A flat machine deck is bolted onto a welded steel base, and this small piece carries it at each bolt. It sits on top of a 50 mm square tube whose corners are rounded to 5 mm, and it becomes part of the welded base.

The deck is 15 mm thick, with 13 mm holes for M10 screws from above. Those screws reach 7 to 8 mm below the deck's underside and must find their thread there without touching the tube. Other screw heads hang 4.4 mm below the deck, right over the same tubes, and must stay clear of them. If 700 kg, the whole cabinet's limit, rests on only three of these points, one of them may carry half, 3.4 kN. Eight go into a cabinet: 160 a year.

The thickness comes from the screws. They reach up to 8 mm below the deck, so 10 mm of S235 gives them thread over their whole reach and keeps their ends 2 mm off the tube. It also leaves 5.6 mm under the hanging screw heads.

In plan the pad is 36 mm square with 5 mm corners. The tube's flat top is 50 − 2 × 5 = 40 mm wide, so 2 mm remains on each side for the weld. Pressure is no concern: 3.4 kN on about 1,200 mm² is 2.8 MPa.

It is laser-cut from plate, then drilled and tapped M10 right through before it is welded on, so chips fall out below. The 13 mm deck holes take up the welded frame's errors, so the thread needs no float.

CAD program (CadQuery, mm):

```python
"""Deck pad."""

import cadquery as cq

PAD_T = 10
PAD = 36

result = (
    cq.Workplane("XY")
    .rect(PAD, PAD)
    .extrude(PAD_T)
    .edges("|Z")
    .fillet(5)
    .faces(">Z")
    .workplane()
    .hole(10)
)
```
